Needed: the part that keeps a stack of glass lenses pressed together in an aluminium barrel.

- The barrel has a thread M24 x 0.75. It ends 1.5 above a shoulder on which this part is screwed home; the barrel's rim is 12 above that shoulder.
- The front lens is 20 across and convex toward this part, radius 12.9. Its top is 3.6 above the shoulder.
- Light needs a clear 16.
- Press the lens with 20 to 100 N, though the stack's height may be 0.2 out either way. No metal may touch the glass.
- The force must last from 15 to 35 °C.
- It is turned in from the open end with a flat spanner.
- 400 a year, one in each lens.

Metal against glass would be far too stiff for a stack that may be 0.2 mm out. So the ring stops on the barrel's shoulder, and a rubber O-ring of 16 x 2 does the pressing. It lies in a recess 20 across and 1.8 deep, and is squeezed by about a fifth, or 0.4 mm. I estimate 50 N, to be tested at both ends of the stack's tolerance.

Heat hardly changes that. Over 20 degrees the aluminium outgrows the glass by about 12 x 15e-6 x 20 = 0.004 mm, a hundredth of the squeeze.

The bore is 16, as the light asks, and its edge stays 0.8 mm from the glass. A height of 6 gives about 4 mm of engaged thread. A slot 2 wide and 1 deep runs across the top for the spanner.

It is turned from 6061-T6, with the slot milled, and anodised black because it faces the light.

CAD program (CadQuery, mm):

```python
"""Lens retainer. It is screwed home on the barrel's shoulder; only the O-ring in its recess touches the glass."""

import cadquery as cq

LEAD_IN = 0.5
EDGE_BREAK = 0.2
FRONT_CLEAR = 16
RETAINER_THREAD = 24
RETAINER_H = 6
LENS_RING_BORE, LENS_RING_CORD, LENS_RING_RECESS = 16, 2, 1.8  # an O-ring, squeezed by a fifth, presses the stack with about 50 N
SPANNER_SLOT = (2, 1)

retainer = (
    cq.Workplane("XY")
    .circle(RETAINER_THREAD / 2)  # M24 x 0.75
    .extrude(RETAINER_H)
    .edges("%CIRCLE")
    .chamfer(LEAD_IN)
    .faces(">Z")
    .workplane()
    .hole(FRONT_CLEAR)
)

recess = cq.Workplane("XY").circle(LENS_RING_BORE / 2 + LENS_RING_CORD).extrude(LENS_RING_RECESS)
retainer = (
    retainer.cut(recess)
    .faces("<Z")
    .edges(cq.selectors.RadiusNthSelector(0))
    .chamfer(EDGE_BREAK)
)

slot = (
    cq.Workplane("XY", origin=(0, 0, RETAINER_H))
    .rect(RETAINER_THREAD + 1, SPANNER_SLOT[0])
    .extrude(-SPANNER_SLOT[1])
)

result = retainer.cut(slot)
```
